- Top of a drone motor's spinning bell. It joins shaft, magnet ring and propeller, at 48,000 rpm.
- Datum: the motor's mounting face, z up.
- Shaft: 2.01 mm across, above a collar whose top is at z = 9.5.
- Steel ring: bore 16.80 ± 0.007 mm, outside 18.6 mm, top edge at z = 9.1.
- Twelve magnets inside the ring, each 24° wide, from z = 3.6 to 7.6, to be spaced evenly.
- Fixed coils reach up to z = 8.65 and need cooling air.
- The fixed bearing tube in their middle is 6.4 mm across and reaches up to z = 9.2.
- Propeller hub: 9.4 mm across, seated at z = 12.0, with two M2 screws 5 mm apart that reach 2.0 mm down.
- Passes on 31 mN·m and 3.5 N of thrust; propeller strikes come on top.
- Quantity: 8,000 a year.

Everything on this part must run true to one bore, so it is turned from aluminium 7075-T6, then milled and anodised.

The hub is 2.5 mm thick, from the collar to the propeller's seat. The two screws get five turns of thread in it, and at 5 mm apart each carries 31 / 5 = 6 N of the drive.

A spigot of 16.82 mm, held to ±0.007, presses into the steel ring by 0.02 mm; even the loosest pair keeps 0.006 mm. Twelve teeth on the spigot's end reach 0.8 mm down between the magnets and space them with 0.2° of play a side, so no jig is needed for bonding.

The ceiling at z = 9.5 clears the bearing tube by 0.3 mm and the coils by 0.85 mm. Six arched windows let air through to them. The spokes between the windows lie in line with the propeller screws, so the threads keep their metal. The windows' upper edges are broken by 0.25 mm.

The model, in CadQuery:

```python
"""Bell cap."""

import math
import cadquery as cq

M2 = 2
TUBE_TOP = 9.2
LEAD_IN = 0.15
BEARING_BORE = 2
STATOR_D = 14
STATOR_H = 4
STATOR_Z = 3.6
POLES = 12
MAGNET_ARC = 24
BELL_D = 18.6
BELL_WALL = 0.9
RING_TOP = 9.1
RIM_TOP = 9.8
SEAT_Z = 12
SEAT_D = 9.4
RING_BORE = BELL_D - 2 * BELL_WALL  # this wall carries the magnets' flux at under 1.7 T
SPIGOT_Z = STATOR_Z + STATOR_H
SPIGOT_BORE = RING_BORE - 1.5
SPIGOT_TIGHT = 0.02
COMB_H, COMB_PLAY, COMB_D = 0.8, 0.2, RING_BORE - 2 * LEAD_IN  # teeth on the spigot's end space the magnets; play in degrees a side
COLLAR_T = 0.3
CEILING = TUBE_TOP + COLLAR_T
VENTS, VENT_APEX, VENT_SPREAD, VENT_ARCH, VENT_LEG, VENT_BREAK = 6, 4.4, 36, 1.4, 6.5, 0.25
VENT_FLOOR = CEILING - 0.1  # the windows run out over the rim
PROP_PITCH = 5


def turned(x, y, angle, origin=(0, 0)):
    c, s = math.cos(math.radians(angle)), math.sin(math.radians(angle))
    return origin[0] + x * c - y * s, origin[1] + x * s + y * c


PROP_HOLES = [(PROP_PITCH / 2, 0), (-PROP_PITCH / 2, 0)]


def vent():
    """An arched window of the bell cap on +x."""
    corners = [(VENT_APEX, 0), *[turned(VENT_LEG, 0, angle, (VENT_APEX, 0)) for angle in (-VENT_SPREAD, VENT_SPREAD)]]
    return (
        cq.Workplane("XY", origin=(0, 0, VENT_FLOOR))
        .polyline(corners).close().extrude(SEAT_Z)
        .edges("|Z").edges("<X").fillet(VENT_ARCH)
        .val()
    )


def magnet_gap():
    """The room between two teeth of the bell cap, on +x."""
    half = MAGNET_ARC / 2 + COMB_PLAY
    corners = [turned(r, 0, angle) for r, angle in ((STATOR_D / 2, -half), (BELL_D / 2, -half), (BELL_D / 2, half), (STATOR_D / 2, half))]
    return cq.Workplane("XY", origin=(0, 0, comb)).polyline(corners).close().extrude(COMB_H).val()


bore, spigot, comb = BEARING_BORE / 2, (RING_BORE + SPIGOT_TIGHT) / 2, SPIGOT_Z - COMB_H
window, gap = vent(), magnet_gap()
vents = cq.Workplane("XY").polarArray(0, 180 / VENTS, 360, VENTS).eachpoint(lambda loc: window.moved(loc))
gaps = cq.Workplane("XY").polarArray(0, 0, 360, POLES).eachpoint(lambda loc: gap.moved(loc))
prop_holes = cq.Workplane("XY").pushPoints(PROP_HOLES).circle(M2 / 2).extrude(SEAT_Z + 1)

cap = (
    cq.Workplane("XZ")
    .polyline([(bore, CEILING), (SPIGOT_BORE / 2, CEILING), (SPIGOT_BORE / 2, comb), (COMB_D / 2, comb), (COMB_D / 2, SPIGOT_Z), (spigot, SPIGOT_Z + LEAD_IN),
               (spigot, RING_TOP), (BELL_D / 2, RING_TOP), (BELL_D / 2, RIM_TOP), (SEAT_D / 2, SEAT_Z), (bore, SEAT_Z)])
    .close()
    .revolve(360, (0, 0, 0), (0, 1, 0))
    .cut(vents)
)
cap = (
    cap.faces("%CONE").faces(">Z")
    .edges().filter(lambda e: e.geomType() not in ("CIRCLE", "LINE"))
    .chamfer(VENT_BREAK)
    .cut(prop_holes)
    .cut(gaps)
)

result = cap
```
